- Inside a robot's base, holds a pipe clip for a 25 mm cable bundle, so that the clip draws out together with the connector plate.
- Datum: the inner face of that plate, 3 mm steel, standing upright. The bar stands square on it, centred 27 mm below the plate's middle and 33 mm to the left of it, as seen from outside.
- The clip's M6 screw goes in from above, 147 mm from the plate, on the bar's centreline.
- Room: the base's window ends 6 mm below the bar's centreline, and a connector begins 9.5 mm above it. A circuit board stands 19 mm to one side.
- The bundle pulls with up to 50 N, in any direction, as the robot turns.
- Dry and closed in.
- 30 a year.

This is a short cantilever, and flat bar does it: 30 × 8 mm 6061-T6, sawn to 157 mm and drilled. It leaves 2 mm to the window's edge and 4 mm to the circuit board.

A pull of 50 N up or down, 147 mm out, makes 7.4 N·m. Across the thin way that is 7,350 / 320 = 23 MPa, with about 0.6 mm of sag, which a cable clip doesn't mind.

Two M4 threads in the sawn end, 18 mm apart and 12 mm deep, take screws through the connector plate; two of them also stop the bar from turning. The M6 thread goes right through the 8 mm, 10 mm from the free end.

CAD program (CadQuery, mm):

```python
"""Harness bar."""

import cadquery as cq

BOX_Y = 290
HARNESS_Y = 143
HARNESS_BAR = (30, 8, 157)
HARNESS_BAR_SCREWS = [(-9, 0), (9, 0)]


def make_harness_bar():
    """Its end at the connector plate lies on z = 0, and it runs towards -z; y points up."""
    w, t, length = HARNESS_BAR
    return (
        cq.Workplane("XY", origin=(0, 0, -length))
        .box(w, t, length, centered=(True, True, False))
        .faces(">Z")
        .workplane(origin=(0, 0, 0))
        .pushPoints(HARNESS_BAR_SCREWS)
        .hole(4, 12)
        .faces(">Y")
        .workplane(origin=(0, t / 2, HARNESS_Y - BOX_Y))
        .hole(6)
    )


result = make_harness_bar()
```
